A pool cleaner sinks to the floor by itself and must land on its wheels, so we want lift as high up as possible. The only free room is under the lid of its central pod. Please fill it with a float giving at least 0.6 N.

Datum: the pod's flat roof, origin at its centre.
- Lid, inside: a rounded square, 56.5 mm from centre to side at the roof, leaning inward by 8°. Two sunk fields bring its underside down to 7.9 mm.
- Four lid bosses, 6.4 mm across, come down to the roof at (±12, ±48).
- Two 3.3 mm drain holes through the roof at (0, ±55) must stay open.

The lid goes on after the float, from above. The room floods with chlorinated water to 2 m depth and drains each time. 40,000 a year.

The float must displace water without soaking it up, so it is closed-cell foam. A flat piece cut on a steel-rule die needs only a cheap tool.

It is 8 mm thick. The lid's sunk fields leave 7.9 mm, so they press lightly on it and help to keep it down; glue on the roof does the rest.

The outline follows the pod's rounded square, 50.6 mm from centre to side. That clears the leaning lid and leaves the drain holes free by nearly 3 mm. Four notches, 8.4 mm wide and open to the edge, give the bosses 1 mm on each side. Open notches let the waste fall away with the surrounding sheet.

The area is about 8,850 mm², so the volume is 71 cm³ and the lift 0.7 N, less the foam's own small weight. Foam loses some thickness under pressure; at 2 m this is to be tested.

The model, in FreeCAD:

```python
"""Lid float. Closed-cell foam under the pod's lid. It puts the lift above the weight, so that the robot sinks upright."""

from math import asin, cos, degrees, radians, sin, sqrt

import FreeCAD as App
import Part
from FreeCAD import Vector

BOSS_D = 6.4
LID_FLOAT_T = 8
POD_HALF = 61.6
POD_SIDE_R = 175
POD_CORNER_R = 42.5
POD_LID_SCREWS = [(sx * 12, sy * 48) for sx in (1, -1) for sy in (1, -1)]


def polar(r, angle):
    return r * cos(radians(angle)), r * sin(radians(angle))


def oblong(x, y, r, at, z0, z1):
    """An upright block with rounded corners, centred on a point in plan."""
    block = Part.makeBox(x, y, z1 - z0, Vector(at[0] - x / 2, at[1] - y / 2, z0))
    upright = [e for e in block.Edges if e.BoundBox.ZLength > (z1 - z0) / 2]
    return block.makeFillet(r, upright)


def pod_plan(by=0.0):
    """The pod in plan: four flat arcs and four corner arcs."""
    side, corner, back = POD_SIDE_R + by, POD_CORNER_R + by, POD_SIDE_R - POD_HALF
    turn = 45 - degrees(asin(back * sin(radians(45)) / (POD_SIDE_R - POD_CORNER_R)))
    x, y = polar(side, turn)
    centre = (POD_SIDE_R - POD_CORNER_R) * sin(radians(turn))
    tip = centre + corner / sqrt(2)
    quarter = [
        Part.Arc(Vector(x - back, -y, 0), Vector(side - back, 0, 0), Vector(x - back, y, 0)).toShape(),
        Part.Arc(Vector(x - back, y, 0), Vector(tip, tip, 0), Vector(y, x - back, 0)).toShape(),
    ]
    edges = [e.rotated(Vector(0, 0, 0), Vector(0, 0, 1), a) for a in (0, 90, 180, 270) for e in quarter]
    return Part.Face(Part.Wire(edges))


foam = pod_plan(-11).extrude(Vector(0, 0, LID_FLOAT_T))
notches = [oblong(BOSS_D + 2, 20, 4, (x, y * (1 + 5.8 / abs(y))), -1, LID_FLOAT_T + 1) for x, y in POD_LID_SCREWS]
foam = foam.cut(notches)

result = foam
Part.show(result)
```
